We need the front wall of an AGV's nose, ten a year. It carries two sounders, and a floor scanner looks out through it.

Datum: centreline, and the underside of the nose's top plate, with depths measured down. The wall's front face stands 63 mm ahead of the body. The top plate is 392 mm wide there and 428 mm at the body, and is welded on. Four 60 mm posts reach forward from the body for M6 screws: x = ±172 at 141 down, ±97 at 168 down.

The scanner's body is 84 mm wide, from 77 to 189 down. Its guard is welded to the front at x = ±84. The sounders lie behind the wall, x = 84 to 182, from 12 to 127 down. Their M4 threads are at (91, 19), (91, 120), (175, 19), (175, 97) and (165, 119), and the same across. A camera's lead comes through on the centreline, 49 down. Stay above 205 down.

A front with two short returns is a natural folded sheet, and at ten a year it needs no tool of its own. I laser-cut it from 3 mm S235 and fold it twice with a 3 mm inside radius. The wings follow the top plate's edges back. As drawn, their outer corners stop 1 mm short of the body, but the ends are cut square to the slanting wings, so the inner corners come within 0.2 mm of it. Folding varies by more than that, and a wing that touches keeps the wall off its posts. Each wing must be cut 1 mm shorter before the wall is made, which leaves 1.1 mm at the inner corners. The 60 mm posts and the 3 mm sheet make up the 63 mm.

The sides end 163 mm down. Only the middle goes on to 195 mm, tapering to 190 mm wide, to reach round the lower screws.

For the scanner there is a slot 112 mm wide, open at the bottom and reaching up to 73 mm below the top plate. That leaves 14 mm on each side of its body.

In front of each sounder, slanted slots 6.5 mm wide let the sound out and keep fingers away. A 30 mm hole passes the camera's lead. Clearance holes match the posts and the sounders' threads.

CAD program (FreeCAD, mm):

```python
"""Nose wall.

The origin is the middle of the vehicle, on the floor; z is up and the nose points to -y.
The underside of the top plate is at z = 525, and the body's front at y = -1387.
"""

import FreeCAD as App
import Part
from FreeCAD import Vector

PLATE = 12
LEDGE_Z = 519
BOX_Y, SLOT = 1115, 118
INNER_Y = BOX_Y + PLATE + SLOT / 2
OUTER_Y = INNER_Y + SLOT + PLATE
FACE_Y = OUTER_Y + SLOT / 2 + PLATE
SPACER_H = 6
COVER_Z = LEDGE_Z + SPACER_H
NOSE_Y = -1450
NOSE_X = 196
NOSE_T = 3
NOSE_ROOT = (214, -FACE_Y - 1)
NOSE_BOLTS = [(s * x, z) for s in (1, -1) for x, z in ((172, 384), (97, 357))]
SOUNDER_SCREWS = [(91, 506), (91, 405), (175, 506), (175, 428), (165, 406)]
CAMERA_AT = (0, -1508, 476)
CLEARANCE = {3: 3.4, 4: 4.5, 5: 5.5, 6: 6.6, 8: 9, 10: 11}


def paired(points):
    return [(s * u, v) for s in (1, -1) for u, v in points]


def prism(points, way):
    return Part.Face(Part.makePolygon(points + points[:1])).extrude(way)


def panel(*corners):
    """A plate in the front of the nose, from its (x, z) corners."""
    return prism([Vector(x, NOSE_Y, z) for x, z in corners], Vector(0, NOSE_T, 0))


def holes(d, places):
    return [Part.makeCylinder(d / 2, NOSE_T, Vector(x, NOSE_Y, z), Vector(0, 1, 0)) for x, z in places]


def bent(line, thick, radius, z0, z1):
    """A strip that is folded to the left along line; the metal lies to its left."""
    outer = [Vector(x, y, z0) for x, y in line]
    ways = [(b - a).normalize() for a, b in zip(outer, outer[1:])]
    lefts = [Vector(-w.y, w.x, 0) for w in ways]
    inner = [p + (a + b) * (thick / (1 + a.dot(b))) for p, a, b in zip(outer, [lefts[0], *lefts], [*lefts, lefts[-1]])]
    up = Vector(0, 0, z1 - z0)
    strip = prism(outer + inner[::-1], up)
    for corners, r in ((outer, radius + thick), (inner, radius)):
        middles = [c + up * 0.5 for c in corners[1:-1]]
        folds = [e for e in strip.Edges if any(e.CenterOfMass.distanceToPoint(m) < 0.01 for m in middles)]
        strip = strip.makeFillet(r, folds)
    return strip


def louvres(window, centre, angle, pitch, width):
    """Slanted slots that fill a window, on both sides of x = 0."""
    opening = panel(*window)
    place = App.Placement(Vector(centre[0], NOSE_Y, centre[1]), App.Rotation(Vector(0, -1, 0), angle))
    slots = []
    for k in range(-3, 4):
        bar = Part.makeBox(200, NOSE_T, width, Vector(-100, 0, k * pitch - width / 2))
        slot = bar.transformed(place.toMatrix()).common(opening)
        slots += [slot, slot.mirror(Vector(0, 0, 0), Vector(1, 0, 0))]
    return slots


line = [(-NOSE_ROOT[0], NOSE_ROOT[1]), (-NOSE_X, NOSE_Y), (NOSE_X, NOSE_Y), NOSE_ROOT]
wall = bent(line, NOSE_T, NOSE_T, 362, COVER_Z)
wall = wall.fuse(panel((-182, 362), (-95, 330), (95, 330), (182, 362))).removeSplitter()

cuts = [Part.makeBox(112, NOSE_T, 132, Vector(-56, NOSE_Y, 320))]
cuts += louvres([(100, 410), (167, 410), (167, 503), (100, 503)], (135, 466), 31, 15, 6.5)
cuts += holes(CLEARANCE[6], NOSE_BOLTS)
cuts += holes(CLEARANCE[4], paired(SOUNDER_SCREWS))
cuts += holes(30, [(0, CAMERA_AT[2])])

result = wall.cut(cuts).removeSplitter()
Part.show(result)
```
